- Closes one side of a climate chamber for good; it is never taken off.
- Datum: the frame's front edge and the room's floor. The opening is 732 mm wide, from 80 to 812 mm behind the front edge, and 1,075 mm high, from 741 to 1,816 mm above the floor.
- Posts 80 mm wide stand at both sides. Rails 80 mm high lie below and 40 mm high above. All their faces are flush.
- Below, another panel ends 701 mm above the floor.
- Air pressure from inside: 200 Pa. Inside, the edge of a 20 mm deck lies on the lower rail, flush with the frame, and a 2 mm sheet lines the rear post's side of the opening, its edge 1 mm behind the frame's outer face. Outside, on the right-hand wall only, a cabinet's flat back stands 2 mm off the frame and reaches up to 716 mm above the floor. Nothing else stands close to the opening.
- The outside is seen and wiped clean. No visible fasteners.
- 24 a year.

Since the wall never comes off and shows no fasteners, it can be bonded: a plain rectangle without a single hole. It is laser-cut from 2 mm aluminium sheet and powder-coated, which gives a surface that wipes clean.

The size follows from the laps. At 862 × 1,150 mm it covers 50 mm of the front post, the whole rear post, 38 mm of the rail below and 37 mm of the one above. Its lower edge stays 2 mm clear of the panel beneath. On the right-hand wall the cabinet's back laps its lowest 13 mm and just touches it, so there the sheet must lie no further out than the panel beneath. The pressure pushes with 157 N in all, which such wide laps spread thinly over the adhesive.

Taken as a strip across the 732 mm opening, the sheet sees 20 MPa at 200 Pa. It bows outward by several millimetres, which does no harm here, as it moves away from the deck and nothing stands in front of the opening. The corners are rounded by 2 mm.

The model, in FreeCAD:

```python
"""Wall panel, lying flat on the face that is bonded to the frame (z = 0). x runs toward the rear and y along the height.
The origin is the panel's middle: 461 behind the frame's front edge and 1278 above the floor."""

import FreeCAD as App
import Part
from FreeCAD import Vector

MAIN_DEPTH = 892
PANEL_T = 2
WALL_Y = 461
WIDTH = 2 * (MAIN_DEPTH - WALL_Y)
HEIGHT = 1150

sheet = Part.makeBox(WIDTH, HEIGHT, PANEL_T, Vector(-WIDTH / 2, -HEIGHT / 2, 0))
corners = [e for e in sheet.Edges if abs(e.CenterOfMass.z - PANEL_T / 2) < 0.01]

result = sheet.makeFillet(2, corners)
Part.show(result)
```
